In each joint drive of an exoskeleton, a nut carriage slides along a ball screw and turns a crank. The part wanted joins the two.

- It connects two parallel pins of 8 mm diameter, 106 mm apart, and swings on both.
- Each pin is held in a fork 12.4 mm wide.
- Load along the line of the pins: up to 5.7 kN, push or pull.
- At the carriage pin, the fork's roof is 8.4 mm from the pin's axis and the screw's surface 9 mm.
- At the crank pin, the fork's floor is 8.6 mm from the pin's axis.
- In the deepest bend, the line between the pins comes within 5.7 mm of the crank's hub, about 57 mm from the crank pin.
- The joints must run without greasing, indoors, for half a million strides.
- 160 a year.

Room sets this shape more than strength does. The eyes can be barely 8.4 mm in radius, so they are 8. Between them the link narrows to 10 mm: a straight bar 16 mm wide would strike the crank's hub in the deepest bend, while the waist clears it by 0.7 mm.

It is 12 mm thick, which leaves 0.2 mm on each side in the forks. Both eyes are reamed to 10 mm for pressed-in PTFE-lined bushes, 8 mm inside, that need no grease. Their pressure is 5,700 / (8 × 12) = 59 MPa.

The weakest section is across an eye: 5,700 / ((16 − 10) × 12) = 79 MPa. In 7075-T6, which yields at about 500 MPa, that leaves room for the stress peak at the bore and for fatigue.

The link is milled from billet as one flat profile, with 20 mm radii running into the waist.

The part in FreeCAD (millimetres):

```python
"""Link."""

from math import asin, atan2, cos, hypot, pi, sin, tan

import FreeCAD as App
import Part
from FreeCAD import Vector

LINK = 106
LINK_HALF = 6
LINK_EYE = 8
LINK_WAIST = 5
LINK_PIN = 8


def make_outline():
    """The link's outline in (y, z), at its low x side."""
    corner, r = 16, 20
    # how far the line from the eye to the waist leans from z
    lean = atan2(corner, LINK_WAIST) + asin(LINK_EYE / hypot(LINK_WAIST, corner)) - pi / 2
    y, z = LINK_WAIST + r, corner + r * tan(lean / 2)
    quarter = [
        (LINK_EYE * cos(lean), LINK_EYE * sin(lean)),
        (y - r * cos(lean), z - r * sin(lean)),
        (y - r * cos(lean / 2), z - r * sin(lean / 2)),
        (LINK_WAIST, z),
    ]

    def spot(side, end, y, z):
        return Vector(-LINK_HALF, side * y, LINK / 2 + end * (z - LINK / 2))

    pieces = []
    # up the +y side and over the top eye, then down the -y side and round the low eye
    for way in (1, -1):
        a = [spot(way, way, *p) for p in quarter]
        b = [spot(way, -way, *p) for p in quarter]
        pieces += [
            Part.LineSegment(a[0], a[1]),
            Part.Arc(a[1], a[2], a[3]),
            Part.LineSegment(a[3], b[3]),
            Part.Arc(b[3], b[2], b[1]),
            Part.LineSegment(b[1], b[0]),
            Part.Arc(b[0], spot(way, -way, 0, -LINK_EYE), spot(-way, -way, *quarter[0])),
        ]
    return Part.Wire([piece.toShape() for piece in pieces])


def make_link():
    link = Part.Face(make_outline()).extrude(Vector(2 * LINK_HALF, 0, 0))
    d = LINK_PIN + 2
    for z in (0, LINK):
        link = link.cut(Part.makeCylinder(d / 2, 2 * LINK_HALF + 2, Vector(-LINK_HALF - 1, 0, z), Vector(1, 0, 0)))
    # the mouths of the reamed holes, 0.8 wider at 90 degrees
    mouths = [
        e for e in link.Edges
        if isinstance(e.Curve, Part.Circle) and abs(e.Curve.Radius - d / 2) < 1e-6 and e.CenterOfMass.x > 0
    ]
    return link.makeChamfer(0.4, mouths)


result = make_link()
Part.show(result)
```
